In our hot-air engine a rod carries the displacer through the wall of the air chamber. It slides in a fixed brass guide with a 4.00 mm reamed bore, 17.7 mm long, and that fit is the only seal against a 0.3 bar swing.

The stroke is 16 mm. At each end of the rod sits a wider part, which must stop at least 0.5 mm short of the guide: outside, a joint piece tapped M2.5, 5.7 mm deep; inside, a plug 5.3 mm long, tapped M2.5 right through. The plug must sit square to the rod, because the displacer it carries has less than 1 mm of air round it.

The force is about 1.5 N, reversing at 1,000 rpm. The inner end runs at 80 °C, at times 150 °C. No liquid lubricant inside. Needed: 3,000 a year.

The fit in the guide decides this part. I grind it to 3.97 mm, which gives 0.03 mm on the diameter: free to slide dry, yet a small leak path over 17.7 mm. Stainless 303 doesn't rust and threads easily. The threads are cut before grinding, so the running surface is finished last.

The length between shoulders is 17.7 + 16 + 2 × 0.8 = 35.3 mm, which leaves 0.8 mm at each end of the stroke.

Both ends have an M2.5 thread, 5 mm long in all. Next to the shoulder is a relief 1.9 mm across and 1.3 wide, so that the mating part screws right up to the face. The shoulder is 0.73 mm wide all round and squares the plug. The relief is the weakest section: 1.5 N on 2.8 mm² is 0.5 MPa.

CAD program (FreeCAD, mm):

```python
"""Displacer rod."""

import FreeCAD as App
import Part
from FreeCAD import Vector

EDGE = 0.3  # broken edge of turned pieces
RUN_FIT = 0.03
STEM_D, STEM_L, STEM_M, STEM_THREAD, RELIEF_D, RELIEF_W = 4, 35.3, 2.5, 5, 1.9, 1.3

shoulder = STEM_L / 2
tip = shoulder + STEM_THREAD

stem = Part.makeCylinder((STEM_D - RUN_FIT) / 2, shoulder)
relief = Part.makeCylinder(RELIEF_D / 2, RELIEF_W, Vector(0, 0, shoulder))
thread = Part.makeCylinder(
    STEM_M / 2, STEM_THREAD - RELIEF_W - EDGE, Vector(0, 0, shoulder + RELIEF_W)
)
chamfer = Part.makeCone(STEM_M / 2, STEM_M / 2 - EDGE, EDGE, Vector(0, 0, tip - EDGE))
rod = stem.multiFuse([relief, thread, chamfer])

result = rod.fuse(rod.mirror(Vector(0, 0, 0), Vector(0, 0, 1)))
Part.show(result)
```
